To stop a cabinet door when it is open, a slotted stay links it to the cabinet, and the stay needs a pivot on the door; 100 a year. The pivot is a shoulder screw with an M4 thread, which starts 1.5 mm below the shoulder; it stands upright, its axis 9.5 mm behind the door's inner face. The stay turns on a washer on top of the part. The door is 1.5 mm steel sheet, powder coated after all welding. A push on the open door pulls the screw with 150 N, level, mostly straight away from the door.

The pull lies in a level plane, so a flat lug standing out from the door takes it edgewise and hardly bends. It is cut from DC01 and welded to the door before coating, so no screw head shows in front.

The thread sets the thickness. The screw's first 1.5 mm below the shoulder is bare, so a lug of the door's own 1.5 mm would hold no thread at all; 4 mm holds 2.5 mm of it, about three and a half turns. That is enough for 150 N without a nut behind: even straight along the screw, 150 N on half the thread's cylinder, π × 4 × 2.5 / 2 = 16 mm², is under 10 N/mm². The hole is drilled and tapped after cutting, because a laser-cut edge is a poor start for a thread.

The lug is 40 mm wide along the door, which spreads the pull over a long weld in thin sheet. It reaches 7 mm past the screw's axis, leaving 5 mm of metal behind the thread. The two rear corners have a radius of 8 mm, so they don't catch wires or sleeves when the door is open.

The model, in build123d:

```python
"""Stay lug. The origin is on the screw's axis, in the top face; y runs back from the door, whose inner face is at y = -9.5."""

from build123d import *

DOWN = (0, 0, -1)
RIGHT = (1, 0, 0)
BACK = (0, 1, 0)
CAB_T = 1.5
STAY_LUG = (100, 11)
STAY_LUG_SIZE = (40, 16.5, 4)
ON_BASE = (Align.CENTER, Align.CENTER, Align.MIN)


def facing(at, way, x=None):
    """A place at a point, with its z along a way."""
    return Plane(at, x_dir=x or (BACK if abs(way[0]) > 0.9 else RIGHT), z_dir=way).location


def holes(points, way, d, depth):
    with Locations(*[facing(at, way) for at in points]):
        Cylinder(d / 2, depth, align=ON_BASE, mode=Mode.SUBTRACT)


def outline(plane, corners):
    """A sketch through corners (u, v), or (u, v, radius) where they are rounded."""
    with BuildSketch() as sketch:
        Polygon(*[c[:2] for c in corners], align=None)
        for c in corners:
            if len(c) > 2:
                fillet(sketch.vertices().sort_by_distance((c[0], c[1], 0))[0], c[2])
    return plane * sketch.sketch


def prism(plane, corners, length, mode=Mode.ADD):
    extrude(outline(plane, corners), length, dir=plane.z_dir, mode=mode)


w, length, t = STAY_LUG_SIZE
door = CAB_T - STAY_LUG[1]
with BuildPart() as part:
    prism(Plane.XY.offset(-t), [(-w / 2, door), (w / 2, door), (w / 2, door + length, 8), (-w / 2, door + length, 8)], t)
    holes([(0, 0, 0)], DOWN, 4, t)

result = part.part
```
